- Arm of a micro servo, which moves a helicopter's swashplate through a link
- Output shaft: 3.8 mm spline with 25 teeth, 3.45 mm across the roots, 3 mm tall; its tip is the datum, z up
- Retained by an M1.6 x 3 screw, head 3 mm across, into the shaft's tip; at least 2 mm of thread must engage
- Link: its pin needs a 1 mm hole, 6.5 mm from the shaft's axis
- Force at the pin, across the arm: 6 N continuous, 12 N at stall, both ways
- The servo's housing ends at z = -3, and the arm must not rub on it
- No play on the spline; vibration and damp air
- 200,000 a year, each as light and cheap as possible

Nylon is light, moulds quickly and gives a little, so it can grip the spline. The horn is moulded in PA6 with a serrated socket 0.03 mm under the shaft's size, and pushes on without play. This is the socket's size once the nylon has taken up moisture from room air; the core is cut larger, by the shrinkage that then remains. Air of 80% humidity swells the nylon by about another 0.5%, which widens the socket by 0.02 mm and leaves 0.01 mm of grip. At stall the serration sees 78 / 1.8 = 43 N, spread over 25 flanks about 2.1 mm long, or about 5 MPa.

The hub is 5.3 mm across and 3.5 mm tall, and ends 0.3 mm above the housing. Its top web is 0.8 mm thick, so the 3 mm screw still engages 2.2 mm of thread.

The arm is 1 mm thick and tapers from about 3 mm at the hub to 2.8 mm in width. Where it leaves the hub, 12 N on a lever of 3.85 mm bends it at about 30 MPa at stall, and at half that in normal work. Blends of 1.2 mm radius ease this corner. The link hole has 0.9 mm of nylon on each side.

The model, in build123d:

```python
"""Horn. The origin is the middle of its top face, 0.8 mm above the shaft's tip, and the arm points to -X."""

from math import cos, pi, radians, sin, tan
from build123d import *

DRAFT = 0.5
SPLINE_D = 3.8
SPLINE_ROOT = 3.45
SPLINE_TEETH = 25
HUB_D, HUB_H, HUB_WEB, HUB_HOLE = 5.3, 3.5, 0.8, 2.1
HUB_GRIP = 0.03
ARM_REACH, ARM_T, ARM_ROOT_W, ARM_TIP_W, ARM_BLEND = 8.4, 1.0, 3.2, 2.8, 1.2
LINK_R, LINK_D = 6.5, 1.0
UP = (Align.CENTER, Align.CENTER, Align.MIN)
DOWN = (Align.CENTER, Align.CENTER, Align.MAX)


def level(z):
    return Plane.XY.offset(z)


def lean(height):
    """What a drafted wall loses over that height."""
    return height * tan(radians(DRAFT))


def polar(r, angle):
    return r * cos(angle), r * sin(angle)


def spline_outline(under=0):
    """The 3.8 mm, 25-tooth serration of micro servo horns, or that much under it."""
    tooth = ((SPLINE_ROOT, -0.4), (SPLINE_D, -0.1), (SPLINE_D, 0.1), (SPLINE_ROOT, 0.4))
    with BuildSketch() as outline:
        Polygon(*[polar((d - under) / 2, (k + part) * 2 * pi / SPLINE_TEETH) for k in range(SPLINE_TEETH) for d, part in tooth], align=None)
    return outline.face()


with BuildPart() as horn:
    with BuildSketch() as plan:
        neck = ARM_TIP_W / 2 - ARM_REACH
        Polygon((0, ARM_ROOT_W / 2), (neck, ARM_TIP_W / 2), (neck, -ARM_TIP_W / 2), (0, -ARM_ROOT_W / 2), align=None)
        with Locations((neck, 0)):
            Circle(ARM_TIP_W / 2)
        Circle(HUB_D / 2)
        fillet(plan.vertices().filter_by_position(Axis.X, -HUB_D / 2, -HUB_D / 4), ARM_BLEND)
    extrude(amount=-ARM_T)
    fillet(horn.edges().group_by(Axis.Z)[-1], 0.12)
    with Locations((0, 0, -ARM_T)):
        Cone(HUB_D / 2 - lean(HUB_H), HUB_D / 2, HUB_H - ARM_T, align=DOWN)
    fillet(horn.edges().group_by(Axis.Z)[0], 0.15)
    extrude(level(-HUB_H) * spline_outline(HUB_GRIP), HUB_H - HUB_WEB, mode=Mode.SUBTRACT)
    with Locations((0, 0, -HUB_H)):
        Cone(SPLINE_D / 2 + 0.05, SPLINE_ROOT / 2 - 0.05, 0.3, align=UP, mode=Mode.SUBTRACT)
    Cylinder(HUB_HOLE / 2, HUB_H, align=DOWN, mode=Mode.SUBTRACT)
    with Locations((-LINK_R, 0)):
        Cylinder(LINK_D / 2, ARM_T, align=DOWN, mode=Mode.SUBTRACT)

result = horn.part
```
